Between the gearmotor's shaft and the wheel of a small robot car sits a coupling. It passes 0.05 N m, and 0.08 when the drive's clutch slips, and it keeps the wheel true.

Datum: the coupling's inner end, z outward along the axle.
- Shaft: a cross axle from z = 0 to 6.8, 4.8 mm across with 1.8 mm arms at z = 0. It is drafted 0.6° a side, to 4.66 mm across with 1.66 mm arms at z = 6.8. It should not rattle.
- The gearmotor's nose ends at z = -0.2. It is 8.6 mm across with a 5.4 mm hole. If the wheel is knocked inward, the coupling must land on it.
- The wheel has a hexagonal hole 7.5 mm across flats, from z = 1.7 to 8.6, narrowing slightly outward. The floor at z = 8.6 is clamped on the coupling's end by a 1.4 mm screw that runs on into the shaft.

Wheels come off for service. We need 20,000 a year, for indoor use.

The two neighbours ask for a cross inside and a hexagon outside. A hexagon 7.4 mm across flats leaves about 1.3 mm of wall beyond the cross's tips. It slides into the wheel with 0.1 mm of play and is drafted 0.6° to follow the hole.

The socket is 0.04 mm smaller than the axle, so it presses on without rattle. A cone at its mouth helps the axle in. It is 6.8 mm deep in a length of 8.6 mm. The remaining 1.8 mm is a solid end with a 1.6 mm hole, which lets the screw clamp wheel, coupling and shaft together.

At the inner end a flange 10 mm across and 1.4 mm thick covers the nose's rim, so a knock goes into the housing. It stops 0.3 mm short of the wheel.

Acetal is slippery and tough enough for that contact. In the injection mould the core forms the socket and the cavity the hexagon.

The part in CadQuery (millimetres):

```python
"""Coupling."""

from math import cos, radians, sin, tan
import cadquery as cq

FINE_DRAFT = 0.6
PITCH = 8.0
CROSS_D, CROSS_ARM, CROSS_L, CROSS_PRESS = 4.8, 1.8, 6.8, 0.04  # Technic cross axle
WHEEL_CLEAR_D = 1.6
HEX_AF = 7.4
COUPLING_L, COUPLING_FLANGE_D, COUPLING_FLANGE_T = 8.6, 10.0, 1.4
HEX_L = COUPLING_L - COUPLING_FLANGE_T


def lean(depth, draft=FINE_DRAFT):
    """How far a drafted wall leans over its depth."""
    return depth * tan(radians(draft))


def turned(profile):
    """A body of revolution about z through the points (radius, z)."""
    return cq.Workplane("XZ").polyline(profile).close().revolve(360, (0, 0), (0, 1))


def cross_axle(length, under=0.0):
    """A drafted cross axle from z = 0, or its socket if under size."""
    r = (CROSS_D - under) / 2
    arm = CROSS_ARM - under
    profile = cq.Sketch().rect(PITCH, arm).rect(arm, PITCH).clean()
    cross = cq.Workplane("XY").placeSketch(profile).extrude(length, taper=FINE_DRAFT)
    return cross.intersect(turned([(0, 0), (r, 0), (r - lean(length), length), (0, length)]))


hex_r = HEX_AF / 2 / cos(radians(30))
hexagon = (
    cq.Workplane("XY", origin=(0, 0, COUPLING_FLANGE_T))
    .polyline([(hex_r * cos(radians(a)), hex_r * sin(radians(a))) for a in range(0, 360, 60)])
    .close()
    .extrude(HEX_L, taper=FINE_DRAFT)
    .faces(">Z")
    .edges()
    .chamfer(0.4)
)

coupling = (
    cq.Workplane("XY")
    .circle(COUPLING_FLANGE_D / 2)
    .extrude(COUPLING_FLANGE_T)
    .union(hexagon)
    .cut(cross_axle(CROSS_L, CROSS_PRESS))
    .cut(turned([(0, 0), (CROSS_ARM, 0), (CROSS_ARM / 2, 0.9), (0, 0.9)]))
    .faces("<Z")
    .workplane(origin=(0, 0, 0))
    .hole(WHEEL_CLEAR_D)
)

result = coupling
```
